A vacuum gripper for bottles hangs its rows of cups between two rails under a top plate. I need the rail, 270 mm long; 3,000 a year.

Positions are from the middle of its length. The top plate bolts on from above with M5 at −110, 0 and 110 mm. Four rows bolt on from below with M5 at ±35 and ±105 mm, but customers change bottle sizes, so rows must shift without new holes. On one of the two rails, an ejector bolts to the outer side with M5 at −35 and 15 mm, 37.5 mm below the top.

Hose fittings stand 34 mm above the rows and must clear the top plate. Plastic end caps have two 5 mm pegs, 25 mm apart one above the other.

Each rail carries about 120 N in fast moves. Keep it light, because its weight comes off the payload. Expect splashes.

Rows that shift without new holes call for continuous slots, and stock aluminium slot profile has them. Each rail is then one saw cut to 270 mm and a coat of anodising against splashes. No drilling is needed, and both rails are the same.

The section is 25 × 50 mm, set upright. Its height gives the fittings 50 mm, so 16 mm stays free above them. It also puts the profile's depth in line with the load, and 120 N on a 50 mm deep rail is little.

There is one 6 mm slot on top, one below and two on each side, all for M5 slot nuts. The lower side slot lies 37.5 mm from the top, exactly where the ejector's screws come.

Two 5 mm bores, 25 mm apart, run the full length and take the end caps' pegs. A chamber between them saves weight.

The part in build123d (millimetres):

```python
"""Side rail."""

import math
from build123d import *

X = Vector(1, 0, 0)
Y = Vector(0, 1, 0)
Z = Vector(0, 0, 1)
CUT = Mode.SUBTRACT


def across(axis):
    """The two directions in which outlines and angles about an axis are given."""
    return (Y, Z) if axis.X else (X, Z) if axis.Y else (X, Y)


def ray(axis, angle):
    u, v = across(axis)
    return u * math.cos(math.radians(angle)) + v * math.sin(math.radians(angle))


def on(axis, level, points):
    """Points of an outline, set in the plane across that axis."""
    u, v = across(axis)
    return [axis * level + u * p[0] + v * p[1] for p in points]


FRAME_L = 270
SIDE_RAIL = (25, 50)
SLOT = 6


def rounded(corners):
    """The sketch of an outline of (u, v) or (u, v, radius)."""
    edges, ends = [], []
    for before, here, after in zip(corners[-1:] + corners, corners, corners[1:] + corners):
        p, r = Vector(here[:2]), here[2] if len(here) > 2 else 0
        a, b = (Vector(before[:2]) - p).normalized(), (Vector(after[:2]) - p).normalized()
        half = math.radians(a.get_angle(b)) / 2
        ends.append((p + a * (r / math.tan(half)), p + b * (r / math.tan(half))))
        if r:
            edges.append(Edge.make_three_point_arc(ends[-1][0], p + (a + b).normalized() * (r / math.sin(half) - r), ends[-1][1]))
    edges += [Edge.make_line(a[1], b[0]) for a, b in zip(ends, ends[1:] + ends) if (a[1] - b[0]).length > 1e-6]
    return Face(Wire(edges))


def sketch(corners, axis, level):
    u, v = across(axis)
    return Plane(axis * level, u, u.cross(v)) * rounded(corners)


def prism(corners, axis, start, end, edge=(0, 0), draft=0):
    """An outline extruded along an axis, with a radius on the edges at its start and its end."""
    way = axis * (end - start)
    body = Solid.extrude(sketch(corners, axis, start), way)
    if draft:
        body = body.draft([f for f in body.faces() if abs(f.normal_at().dot(axis)) < 0.5], Plane(axis * start, z_dir=way), draft)
    for level, r in zip((start, end), edge):
        if r:
            body = body.fillet(r, [e for e in body.edges() if abs((e @ 0.5).dot(axis) - level) < 1e-4])
    return body


def pad(corners, axis, start, end, edge=(0, 0), mode=Mode.ADD, draft=0):
    add(prism(corners, axis, start, end, edge, draft), mode=mode, clean=False)


def pocket(corners, axis, start, end, edge=(0, 0), draft=0):
    pad(corners, axis, start, end, edge, CUT, draft)


def bosses(spots, way, d, length, mode=Mode.ADD):
    add([Solid.make_cylinder(d / 2, length, Plane(Vector(s), z_dir=way)) for s in spots], mode=mode, clean=False)


def holes(spots, way, d, depth):
    bosses(spots, way, d, depth, CUT)


def rail_section(w, h):
    """The outline of an aluminium profile with 6 mm T-slots, and the centres of its cells."""
    wide, floor, deep = SLOT_ROOMS[w]
    slot = [(-SLOT / 2, 0), (-SLOT / 2, 1.8), (-wide, 1.8), (-wide, 3.2), (-floor, deep), (floor, deep), (wide, 3.2), (wide, 1.8), (SLOT / 2, 1.8), (SLOT / 2, 0)]
    cells = lambda length: [(k + 0.5) * w - length / 2 for k in range(round(length / w))]
    points = []
    for angle, length, depth in ((0, w, h), (90, h, w), (180, w, h), (270, h, w)):
        along, inward = ray(Z, angle), ray(Z, angle + 90)
        points += [along * a + inward * (b - depth / 2) for a, b in [(-length / 2, 0)] + [(c + a, b) for c in cells(length) for a, b in slot]]
    return [(round(p.X, 2), round(p.Y, 2)) for p in points], [(0, c) for c in cells(h)]


RAIL_BORE, SLOT_ROOMS = 5, {20: (5.5, 2.7, 5), 25: (8, 3.3, 8)}  # by the profile's width: half widths under the lips and at the floor, and depth
RAIL_HOLLOW = [(u * s, v * s) for s in (1, -1) for u, v in ((10.5, -2.5), (10.5, 2.5), (7.5, 2.5), (3, 7.5), (-3, 7.5), (-7.5, 2.5))]

outline, cells = rail_section(*SIDE_RAIL)
with BuildPart() as rail:
    pad(outline, X, -FRAME_L / 2, FRAME_L / 2)
    holes(on(X, -FRAME_L / 2, cells), X, RAIL_BORE, FRAME_L)
    pocket(RAIL_HOLLOW, X, -FRAME_L / 2, FRAME_L / 2)

result = rail.part
```
